A toy drone holds its height by air pressure, and its pressure sensor needs a shield.

- The sensor sits on top of the main circuit board and takes up no more than 3 x 3 x 1 mm. Take its centre as datum.
- The board is flat, and free of other parts up to 3.5 mm from that centre on each side. The roof is about 19 mm above.
- Gusts from the propellers enter through vents in the body, and daylight through a grille in the roof. Both disturb the reading.
- Slow pressure changes must still reach the sensor.
- The part is placed by hand and must stay put in crashes.
- 100,000 a year.

Air has to get through slowly, but not in gusts, which calls for open-cell foam. It must be black, since pale foam lets daylight through. A moulded cap would need its own vent and a tool.

The pad is 6 x 6 mm, so it overlaps a 3 mm sensor by 1.5 mm on each side. That border is what the adhesive holds to the board. The adhesive goes on the border only, since over the sensor it would close the air hole. At 3 mm thick, the foam can be pressed down over the 1 mm sensor and still leave up to 2 mm above it to slow the air and block light. No pocket is needed, because the foam gives way.

It is cut from sheet with a steel-rule die. The corners have a 0.5 mm radius.

The model, in build123d:

```python
"""Barometer foam."""

import math
from build123d import *

FOAM_PLAN, FOAM_H = [(3 * x, 3 * y, 0.5) for x, y in ((-1, -1), (1, -1), (1, 1), (-1, 1))], 3


def outline(corners, z, inset=0.0):
    """A closed wire at height z round corners (x, y) or (x, y, radius), drawn in by inset."""
    points = [Vector(c[0], c[1]) for c in corners]
    ring = list(zip(points[-1:] + points[:-1], points, points[1:] + points[:1]))
    hand = math.copysign(1, sum(b.cross(c).Z for _, b, c in ring))
    bends, edges = [], []
    for (a, b, c), corner in zip(ring, corners):
        come, go = (b - a).normalized(), (c - b).normalized()
        turn = math.atan2(come.cross(go).Z, come.dot(go))
        left = Vector(-come.Y - go.Y, come.X + go.X).normalized()
        tip = b + left * (hand * inset / math.cos(turn / 2)) + Vector(0, 0, z)
        radius = max(corner[2] - inset * hand * math.copysign(1, turn), 0.2) if len(corner) > 2 else 0
        run = radius * math.tan(abs(turn) / 2)
        bends.append((tip - come * run, tip + left * math.copysign(radius / math.cos(turn / 2) - radius, turn), tip + go * run))
    for (start, middle, end), following in zip(bends, bends[1:] + bends[:1]):
        if (start - end).length > 1e-6:
            edges.append(Edge.make_three_point_arc(start, middle, end))
        if (end - following[0]).length > 1e-6:
            edges.append(Edge.make_line(end, following[0]))
    return Wire(edges)


with BuildPart() as foam:
    extrude(Face(outline(FOAM_PLAN, 0)), FOAM_H, dir=(0, 0, 1))

result = foam.part
```
